A propeller motor that runs flooded in sea water needs a stop on the inner end of its 5 mm stainless shaft, to keep the rotor from being pulled out; 1,600 a year. The stop runs against a plastic bearing flange 11 mm across. The shaft ends 9 mm beyond that flange, and its last 8 mm carry a flat 2 mm from the axis. A surrounding bore of 13 mm limits the room, and a key reaches in sideways through a hole 4.1 mm above the flange. Thrust is up to 33 N at 3,000 rpm.

A plain ring with one M3 set screw does this and can be undone through the key hole. It is turned from 316, which suits a stainless shaft in sea water.

The outside is 12 mm, so it turns with 0.5 mm to spare in the 13 mm bore and covers the whole bearing flange. 33 N on that flange, 75 mm² of it, is 0.44 MPa.

A length of 8 mm puts the screw at mid-height, 4 mm up. With 0.1 mm of running play under the collar, the screw lines up with the key hole at 4.1 mm, and the collar ends 0.9 mm short of the shaft's end. The wall gives the screw 3.5 mm of thread, and its point bears on the flat. Bore and thrust face are cut in one chucking so that the face runs square. The outer edges are chamfered 0.4 mm.

The part in FreeCAD (millimetres):

```python
"""Shaft collar."""

import FreeCAD as App
import Part
from FreeCAD import Vector

EDGE = 0.4  # chamfer on turned edges
SHAFT_D = 5
COLLAR_T = 8
COLLAR_D = 12

collar = Part.makeCylinder(COLLAR_D / 2, COLLAR_T)
collar = collar.makeChamfer(EDGE, [e for e in collar.Edges if isinstance(e.Curve, Part.Circle)])
collar = collar.cut(Part.makeCylinder(SHAFT_D / 2, COLLAR_T + 2, Vector(0, 0, -1)))
collar = collar.cut(Part.makeCylinder(3 / 2, COLLAR_D, Vector(0, 0, COLLAR_T / 2), Vector(1, 0, 0)))

result = collar
Part.show(result)
```
